To move a 188 kg robot about a workshop, a fork truck slides each tine, up to 150 × 50 mm, into a pocket beside the base; one of the two pockets is supplied with each robot, so 300 are needed a year. It is to be welded to the edge of a 10 mm steel plate, 160 mm long, that sticks out from the base with its upper face 106 mm above the floor, and it must stay clear of that floor. In a level lift with two pockets it bears 920 N upward, 110 mm out from the plate's edge, and it is knocked by tines and trolleys.

A closed box guides the tine on all sides and resists knocks, and box section is sold ready made. So the pocket is simply sawn from 220 × 80 × 5 mm S235 tube, a less common size whose supply has to be confirmed, 264 mm long, tumbled, and painted after welding.

The opening is 210 × 70 mm, which leaves a driver 60 mm sideways and 20 mm in height for the largest tine. With its top level with the plate, the underside hangs 26 mm above the floor. The tube is longer than the 160 mm plate, so the weld ends well inside its length.

At the weld the lift bends the wall. Even if one 5 mm wall over the weld's 160 mm took it all, 920 N × 110 mm would give 152 MPa, against a yield of 235. That covers a steady lift; a jolt needs a load test.

The part in CadQuery (millimetres):

```python
"""Fork pocket. The origin is the middle of the tube, 66 mm above the floor; x runs along the tine, z up."""

import cadquery as cq

POCKET_LENGTH = 264
POCKET_WIDE = 220
POCKET_HIGH = 80
POCKET_WALL = 5
POCKET_CORNER = 8

bore = (
    cq.Workplane("XY")
    .box(POCKET_LENGTH, POCKET_WIDE - 2 * POCKET_WALL, POCKET_HIGH - 2 * POCKET_WALL)
    .edges("|X")
    .fillet(POCKET_CORNER - POCKET_WALL)
)

pocket = (
    cq.Workplane("XY")
    .box(POCKET_LENGTH, POCKET_WIDE, POCKET_HIGH)
    .edges("|X")
    .fillet(POCKET_CORNER)
    .cut(bore)
)

result = pocket
```
